- Shields the two front posts of a quadcopter and the space under its camera lens from knocks.
- Datum: on the floor plate, midway between the posts; y toward the tail, z up; mm.
- The posts stand at (±16, 0) and are 30 mm tall, between floor and roof. They are 6 mm round for 5 mm at each end, then taper over 2 mm to a 5 mm waist. The guard goes on before the roof.
- The camera pivots at y = 23, z = 13. Its 15 mm lens reaches 20 mm forward, its domed glass 1 mm further, and it tilts from level to 40 degrees up; it must stay free and see ahead.
- Camera side plates fill x = 9.5 to 12 on each side, from y = 5 rearward.
- Propeller tips pass at x = ±26.8.
- Blows from branches and rough landings, outdoors.
- 3,000 a year.

It has to give under a blow and recover, so I mould it in TPU. Two sleeves, as tall as the posts, slide over them and are then trapped by the roof, with no fastener. A bar across the floor joins them.

The bar is 3.5 mm high. The level lens has its lower edge at z = 5.5, so the bar stays 2 mm below it, and its chin reaches 7 mm ahead of the posts' axes to meet a knock before the posts and the lens do.

The mould parts through both sleeves' axes, and slides from top and bottom form the bores. Each bore therefore narrows from 6.4 mm at its ends to 6.05 mm in the middle, which just passes over the post's 6 mm ends and then stands 0.5 mm clear of its waist all round. The sleeve guides where those ends stop, 5 mm from floor and roof: the bore is 6.28 mm there, a play of 0.28 mm, which does a soft guard no harm. The sleeves' waist widens from 8.6 mm at its foot to 8.95 mm at its top, between 9.4 mm collars, which clears the propeller tips by 6 mm. Each has a 4.5 x 20 mm window toward the front, in the direction the mould opens.

The model, in build123d:

```python
"""Nose guard."""

from build123d import *

POST_D = 6
POST_L = 30
POST_END = 5
CORNER_R = 1.2
NOSE_POST = (16, -151)
SLEEVE_D, SLEEVE_COLLAR, SLEEVE_END, SLEEVE_WINDOW, CHIN_H = 8.6, 9.4, 4, 4.5, 3.5
SLEEVE_PLAY, SLEEVE_TAPER = 0.05, 0.35


def both(*points):
    """Places on the +x side with their mirror images."""
    return [(side * x, y) for x, y in points for side in (1, -1)]


def rounded(corners, radius=CORNER_R):
    """A polygon with every corner rounded."""
    if sum(x0 * y1 - x1 * y0 for (x0, y0), (x1, y1) in zip(corners, corners[1:] + corners[:1])) < 0:
        corners = corners[::-1]
    face = Face(Wire.make_polygon(corners))
    return face.fillet_2d(radius, face.vertices())


def half_section(points):
    """The (radius, z) outline of a round piece, ready to revolve about z."""
    return Face(Wire.make_polygon([(r, 0, z) for r, z in points]))


def sleeve_bores():
    """The bores of two sleeves for a pair of standoffs, drafted from both ends; origin on the floor between them."""
    middle, end = (POST_D + SLEEVE_PLAY) / 2, (POST_D + SLEEVE_PLAY + SLEEVE_TAPER) / 2
    with BuildPart() as bores:
        with Locations(*both((NOSE_POST[0], 0))):
            add(Solid.revolve(half_section([(0, 0), (end, 0), (middle, POST_L / 2), (end, POST_L), (0, POST_L)]), 360, Axis.Z))
    return bores.part


def sleeves():
    collar, waist, grow, neck = SLEEVE_COLLAR / 2, SLEEVE_D / 2, SLEEVE_TAPER / 2, SLEEVE_END + 1
    with BuildPart() as part:
        with Locations(*both((NOSE_POST[0], 0))):
            add(Solid.revolve(half_section([
                (0, 0), (collar - 0.1, 0), (collar, SLEEVE_END), (waist, neck), (waist + grow, POST_L - neck), (collar, POST_L - SLEEVE_END), (collar, POST_L), (0, POST_L)]), 360, Axis.Z))
    return part.part


def sleeve_window(at, way):
    """A slot from a sleeve's middle outward."""
    with BuildPart() as window:
        with BuildSketch(Plane((*at, POST_L / 2), (0, 0, 1), way)):
            SlotOverall(POST_L - 2 * POST_END, SLEEVE_WINDOW)
        extrude(amount=SLEEVE_D, taper=-1)
    return window.part


with BuildPart() as guard:
    with BuildSketch():  # the chin bar under the lens
        add(rounded([(-15, -3), (-7, -3), (-4, -7), (4, -7), (7, -3), (15, -3), (15, 2), (-15, 2)]))
    extrude(amount=CHIN_H)
    split(bisect_by=Plane((0, 0, CHIN_H), z_dir=(0, -0.02, 1)), keep=Keep.BOTTOM)
    add(sleeves())
    add([sleeve_bores(), *[sleeve_window(at, (0, -1, 0)) for at in both((NOSE_POST[0], 0))]], mode=Mode.SUBTRACT)

result = guard.part
```
